Inside a robot wrist, two crossing shafts must turn each other 1:1 at 90°. One identical gear sits on each, so I need 2,000 a year for 1,000 robots.

All distances run along the gear's own shaft from the point where the axes meet. The shaft is 35 mm in diameter. A circlip holds the gear at 48 mm and a shoulder or bearing ring backs it at 68 mm. A 6 × 6 × 14 key is centred at 58 mm. A smaller gear pair shares the same meeting point: keep clear of a radius of 35 mm at 30 mm, falling to 24 mm at 40 mm.

Peak torque is 27 N m, speed up to 2,600 rpm, in both directions, in an oil bath. Some play is acceptable, since a 141:1 reducer follows.

The bore and the small pair inside decide the size, not the torque. Module 4 with 24 teeth gives a 96 mm pitch diameter. At the middle of the teeth, 27 N m makes 27 / 0.0423 = 640 N, or roughly 30 MPa at the root.

Both directions at 2,600 rpm mean wear on both flanks, so I take 16MnCr5, case-hardened and ground. The blank is turned, the teeth are milled and the keyway is broached.

- Face width is 16 mm, about a quarter of the 67.9 mm cone distance.
- The teeth are short: 3.2 mm above the pitch cone and 4 mm below. Each gap is 0.16 mm wider than half the pitch.
- The front is hollowed as a cone, so the gear meets the circlip at 48 mm and clears the small pair.
- A 48 mm hub runs back to 68 mm and leaves 3.7 mm of metal over the keyway.

The part in build123d (millimetres):

```python
"""Large mitre gear."""

import math
from typing import NamedTuple
from build123d import *

BEVEL_M = 4
BACKLASH = 0.16
LARGE_MITRE = (24, 16, 48, 68, 35)


def polar(r, angle):
    return r * math.cos(math.radians(angle)), r * math.sin(math.radians(angle))


def half_section(points, plane=Plane.XY):
    """A sketch to revolve about the plane's normal: (diameter, height) or (diameter, height, corner radius)."""
    with BuildSketch() as sketch:
        with BuildLine():
            Polyline([(p[0] / 2, p[1]) for p in points], close=True)
        make_face()
        for p in points:
            if len(p) > 2:
                fillet(sketch.vertices().sort_by_distance((p[0] / 2, p[1], 0))[0], p[2])
    return Plane(plane.origin, x_dir=plane.x_dir, z_dir=-plane.y_dir) * sketch.face()


def block(x0, x1, y0, y1, z0, z1):
    return Solid.make_box(x1 - x0, y1 - y0, z1 - z0, Plane((x0, y0, z0)))


def steps(start, *lands, edge=0.5, bore=False):
    """A turned contour through lands (diameter, end), rising in z, with its outside corners chamfered."""
    way, points, z = -1 if bore else 1, [], start
    for k, (d, end) in enumerate(lands):
        low, high = (not 0 <= j < len(lands) or way * (d - lands[j][0]) > 2 * edge + 0.2 for j in (k - 1, k + 1))
        points += [(d - 2 * way * edge, z), (d, z + edge)] if low else [(d, z)]
        points += [(d, end - edge), (d - 2 * way * edge, end)] if high else [(d, end)]
        z = end
    return points


class Turned(NamedTuple):
    """Contours of a round piece, and its outside grooves (root diameter, from, width)."""
    outside: list
    inside: list = ()
    grooves: list = ()


KEY_W = 6


def keyway(bore, z0, z1, width=KEY_W, rise=2.8):
    add(block(0, bore / 2 + rise, -width / 2, width / 2, z0, z1), mode=Mode.SUBTRACT)


def gap_angle(r, module, teeth):
    """Half the angle of a gap between 20 degree involute teeth, at radius r, in radians."""
    pitch, pressure = module * teeth / 2, math.radians(20)
    roll = math.acos(min(1, pitch * math.cos(pressure) / r))
    return (math.pi * module / 2 + BACKLASH) / (2 * pitch) + math.tan(roll) - roll - math.tan(pressure) + pressure


ADDENDUM, DEDENDUM = 0.8 * BEVEL_M, BEVEL_M  # stub teeth


def cone_distance(mitre):
    return BEVEL_M * mitre[0] / math.sqrt(2)


def mitre_blank(mitre):
    _, width, front, back, bore = mitre
    far = cone_distance(mitre)
    near, root2 = far - width, math.sqrt(2)
    tip = [(root2 * (far + ADDENDUM) * s, (far - ADDENDUM) * s / root2) for s in (near / far, 1)]
    heel = min(back, round((far + 3 * BEVEL_M) / root2))
    hub = [(48, heel), (48, back - 1), (46, back)] if heel < back else []
    return Turned([*tip, (2 * (far * root2 - heel), heel), *hub], [tip[0], (2 * (near * root2 - front), front), *steps(front, (bore, back), bore=True)[:2], (bore, back)])


def mitre_flank(mitre, count=5, over=0.0):
    """Points up one side of the gap that lies along +x, on the back cone."""
    far, points = cone_distance(mitre), []
    for k in range(count):
        up = -DEDENDUM + (DEDENDUM + ADDENDUM + over) * k / (count - 1)
        turn_by = gap_angle(far + up, BEVEL_M, mitre[0] * math.sqrt(2)) * math.sqrt(2)
        points.append(Vector(*polar((far + up) / math.sqrt(2), math.degrees(turn_by)), (far - up) / math.sqrt(2)))
    return points


mitre = LARGE_MITRE

teeth, width, front, back, bore = mitre
blank, ends = mitre_blank(mitre), []
for s in (0.95 - width / cone_distance(mitre), 1.05):
    one = [p * s for p in mitre_flank(mitre, 7, 0.6)]
    other = [Vector(p.X, -p.Y, p.Z) for p in one]
    ends.append([Edge.make_spline(one), Edge.make_line(one[-1], other[-1]), Edge.make_spline(other[::-1]), Edge.make_line(other[0], one[0])])
sides = [Face.make_surface_from_curves(a, b) for a, b in zip(*ends)]
gap = Solid(Shell(sides + [Face.make_surface_from_curves(end[0], end[0].mirror(Plane.XZ)) for end in ends]))
with BuildPart() as gear:
    revolve(half_section([*blank.outside, *blank.inside[:0:-1]]), Axis.Z)
    add([gap.rotate(Axis.Z, 360 * k / teeth) for k in range(teeth)], mode=Mode.SUBTRACT)
    keyway(bore, front - 1, back)

result = gear.part
```
